- Job: fixed bed of a bench robot's front-to-back slide, indoors. It guides a 9 kg table over 304 mm and is held only at its ends.
- Datum: centreline x = 0, mid-stroke y = 0 (front negative), underside z = 0.
- End plates at y = −220 and 305, in (x, z): M4 at (±34, 4), 4 mm dowels at (−43, 4) and (25, 4). Trim plates: M4 at (±43, 51).
- Rail 15 × 390 at x = −18, underside z = 39.5: M3 every 40 from y = ±20. M4 buffers at y = ±202.
- From below, in (x, y): 57 mm motor at (18, −190.5), pilot 38.1, M4 on a 47.14 square. A 24 mm idler enters at (18, 190.5) and shifts ±3; M4 at y = 156.5 and 169.5.
- Sensor at z = 8: M3 at (−34.5, −193) and (−34.5, −186); lead exits at (−36, −165).
- Belt-clamp screws at y = −100 and −122, z = 30, turned from the right.
- Decks at x = ±50; carriage above z = 55.5.
- 300 yearly.

Everything here runs lengthwise except the holes, so the bed is an extruded channel in 6063-T6, sawn to 525 mm. It is 96 wide and 55 high, 2 mm clear of the decks and 0.5 under the carriage.

The floor is 8 mm thick. It takes M4 threads from below and, in its ends, the screws and dowels. The 4 mm walls carry open screw ports for the trim plates. A hollow pedestal lifts the rail to z = 39.5, and its top is extruded 0.5 high, so that one milling pass cuts a straight seat with a shoulder.

I is about 400,000 mm⁴. The table's 90 N at mid-span bends the bed 0.01 mm.

The motor's pilot is bored in the floor. The idler's window is 26 × 31: 24 mm of flange plus the 3 mm shift each way. Two 8.5 mm holes in the right wall pass the clamp's screws and their key, and a 10 mm hole takes a bush for the sensor's lead.

CAD program (CadQuery, mm):

```python
"""Y bed."""

import math
import cadquery as cq

PITCH = {3: 0.5, 4: 0.7, 5: 0.8, 6: 1.0, 8: 1.25}
LEAD_IN = 0.5
DOWEL_D = 4
DOWEL_IN = 6
HANDS = (-1, 1)
BASE_L = 525
COLUMN_ACCESS = {6: 11, 4: 8.5}  # by thread size: holes that pass a cap screw and its key
CHANNEL_HALF, CHANNEL_H, CHANNEL_FLOOR, CHANNEL_WALL = 48, 55, 8, 4
PORTS, PORT_BEAD = [(-43, 51), (43, 51)], 4.5
FLOOR_HOLES, FLOOR_DOWELS = [(-34, 4), (34, 4)], [(-43, 4), (25, 4)]
RAIL_X, RAIL_Z, PEDESTAL_W, RAIL_SEAT = -18, 39.5, 20, 0.5
RAIL_W = 15
RAIL_PITCH = 40
BLOCK_L = 42
BLOCK_PITCH = 44
OVERRUN = 2
BUFFER = (28, 14, 9.5)
DRIVE_X = 18
SENSOR_X = -36
SENSOR_HOLES = [(1.5, 7.5), (1.5, 14.5)]
FLAG_Y = -50.5
XY_TRAVEL = 300
XY_RAIL = XY_TRAVEL + 2 * OVERRUN + BLOCK_PITCH + BLOCK_L
PULLEY_Y = 190.5  # the motor is at -y; the idler, at the other end, is tightened from outside, through the end plate at y = 305
IDLER_WINDOW = (26, 31)
IDLER_SLOTS_Y = (21, 34)
CLAMP_HOLE_Y = 11
CLAMP_SCREW_Z = 30
CLAMP_KEY_HOLE = COLUMN_ACCESS[4]  # passes the clamp's screws and their key
NEMA23_BOLTS = 47.14
NEMA23_PILOT = 38.1
BED_Y = 220
TABLE_START = -111
BUSH_HOLE = 10
SENSOR_WAY = (SENSOR_X, -165)


def turned(profile):
    """A solid of revolution about z, up from the origin, from (diameter, depth) corners."""
    points = [(0, 0), *((d / 2, depth) for d, depth in profile)]
    return cq.Workplane("XZ").polyline(points).close().revolve(360, (0, 0, 0), (0, 1, 0))


def tap(d, depth):
    """A blind thread, with the tap drill's run-out and point under it."""
    core, floor = round(d - PITCH[d], 1), depth + 2 * PITCH[d]
    return turned([(d, 0), (d, depth), (core, depth), (core, floor), (0, floor + core / 2 * math.tan(math.radians(20)))])


def bore(d, depth):
    """An H7 seat with its lead-in."""
    return turned([(d + 2 * LEAD_IN, 0), (d, LEAD_IN), (d, depth), (0, depth)])


def dowel_hole(depth):
    """Blind and reamed H7, with the drill's run-out and point under it."""
    core, floor = DOWEL_D - 0.2, depth + 0.5
    return turned([(DOWEL_D + 2 * LEAD_IN, 0), (DOWEL_D, LEAD_IN), (DOWEL_D, depth), (core, depth), (core, floor),
                   (0, floor + core / 2 * math.tan(math.radians(20)))])


def drill(d, depth, points, z):
    """Plain holes, down from z."""
    return cq.Workplane("XY", origin=(0, 0, z)).pushPoints(points).circle(d / 2).extrude(-depth)


start, end = -BED_Y, BASE_L - BED_Y
inside, top = CHANNEL_HALF - CHANNEL_WALL, RAIL_Z + RAIL_SEAT
left, right = RAIL_X - PEDESTAL_W / 2, RAIL_X + PEDESTAL_W / 2
section = cq.Workplane("XZ", origin=(0, start, 0))

# The extruded channel
bed = (
    section.polyline([
        (-CHANNEL_HALF, 0), (CHANNEL_HALF, 0), (CHANNEL_HALF, CHANNEL_H), (inside, CHANNEL_H), (inside, CHANNEL_FLOOR),
        (right, CHANNEL_FLOOR), (right, top), (left, top), (left, CHANNEL_FLOOR),
        (-inside, CHANNEL_FLOOR), (-inside, CHANNEL_H), (-CHANNEL_HALF, CHANNEL_H),
    ])
    .close()
    .extrude(-BASE_L)
    .edges("|Y and (<X or >X)")
    .fillet(1)
    .edges("|Y")
    .edges(cq.selectors.BoxSelector((left - 1, start, top - 0.1), (right + 1, end, top + 0.1)))
    .fillet(0.5)
)
hollow = (
    section.center(RAIL_X, (CHANNEL_FLOOR + RAIL_Z - 6.5) / 2)
    .rect(PEDESTAL_W - 7, RAIL_Z - 6.5 - CHANNEL_FLOOR)
    .extrude(-BASE_L)
    .edges("|Y")
    .fillet(2)
)
bed = bed.cut(hollow)

# Beads and open screw ports, at the tap's core size
core = round(4 - PITCH[4], 1)
bed = bed.union(section.pushPoints(PORTS).circle(PORT_BEAD).extrude(-BASE_L))
bed = bed.cut(section.pushPoints(PORTS).circle(core / 2).extrude(-BASE_L))
for (x, z), angle in zip(PORTS, (-35, -145)):
    opening = (
        cq.Workplane("XZ", origin=(x, start, z))
        .transformed(rotate=(0, 0, angle))
        .center((PORT_BEAD + 0.5) / 2, 0)
        .rect(PORT_BEAD + 0.5, core / 2)
        .extrude(-BASE_L)
    )
    bed = bed.cut(opening)
bed = bed.cut(section.center(0, CHANNEL_H + 2).rect(2 * CHANNEL_HALF, 4).extrude(-BASE_L))

# Seat and holes for the rail, buffers and sensor
rail_seat = (
    cq.Workplane("XY")
    .box(RAIL_W + 0.1, BASE_L, RAIL_SEAT, centered=False)
    .translate((RAIL_X - RAIL_W / 2, start, RAIL_Z))
)
count = math.ceil(XY_RAIL / RAIL_PITCH)
rail_holes = [(RAIL_X, (k - (count - 1) / 2) * RAIL_PITCH) for k in range(count)]
buffer_holes = [(RAIL_X, h * (XY_RAIL + BUFFER[1]) / 2) for h in HANDS]
sensor_holes = [(SENSOR_X + x, -XY_TRAVEL / 2 + FLAG_Y + y) for x, y in SENSOR_HOLES]
bed = (
    bed.cut(rail_seat)
    .cut(drill(3, 6.5, rail_holes, RAIL_Z))
    .cut(drill(4, 6.5, buffer_holes, RAIL_Z))
    .cut(drill(3, CHANNEL_FLOOR, sensor_holes, CHANNEL_FLOOR))
)

# Motor, idler and sensor cable, through the floor
idler_window = (
    cq.Workplane("XY", origin=(DRIVE_X, PULLEY_Y, 0))
    .rect(*IDLER_WINDOW)
    .extrude(CHANNEL_FLOOR)
    .edges("|Z")
    .fillet(5)
)
motor_screws = [(DRIVE_X + h * NEMA23_BOLTS / 2, -PULLEY_Y + k * NEMA23_BOLTS / 2) for h in HANDS for k in HANDS]
idler_screws = [(DRIVE_X, PULLEY_Y - y) for y in IDLER_SLOTS_Y]
bed = (
    bed.cut(bore(NEMA23_PILOT, CHANNEL_FLOOR).translate((DRIVE_X, -PULLEY_Y, 0)))
    .cut(idler_window)
    .cut(drill(4, CHANNEL_FLOOR, motor_screws + idler_screws, CHANNEL_FLOOR))
    .cut(drill(BUSH_HOLE, CHANNEL_FLOOR, [SENSOR_WAY], CHANNEL_FLOOR))
)

# Key holes for the belt clamp, through the right wall
bed = bed.cut(
    cq.Workplane("YZ", origin=(CHANNEL_HALF, 0, 0))
    .pushPoints([(TABLE_START + h * CLAMP_HOLE_Y, CLAMP_SCREW_Z) for h in HANDS])
    .circle(CLAMP_KEY_HOLE / 2)
    .extrude(-CHANNEL_WALL)
)

# Screw and dowel holes in the ends
for y, turn in ((start, -90), (end, 90)):
    port = cq.Workplane("XY").circle(4 / 2).extrude(12)
    for tool, points in ((port, PORTS), (tap(4, 10), FLOOR_HOLES), (dowel_hole(DOWEL_IN), FLOOR_DOWELS)):
        tool = tool.rotate((0, 0, 0), (1, 0, 0), turn)
        for x, z in points:
            bed = bed.cut(tool.translate((x, y, z)))

result = bed
```
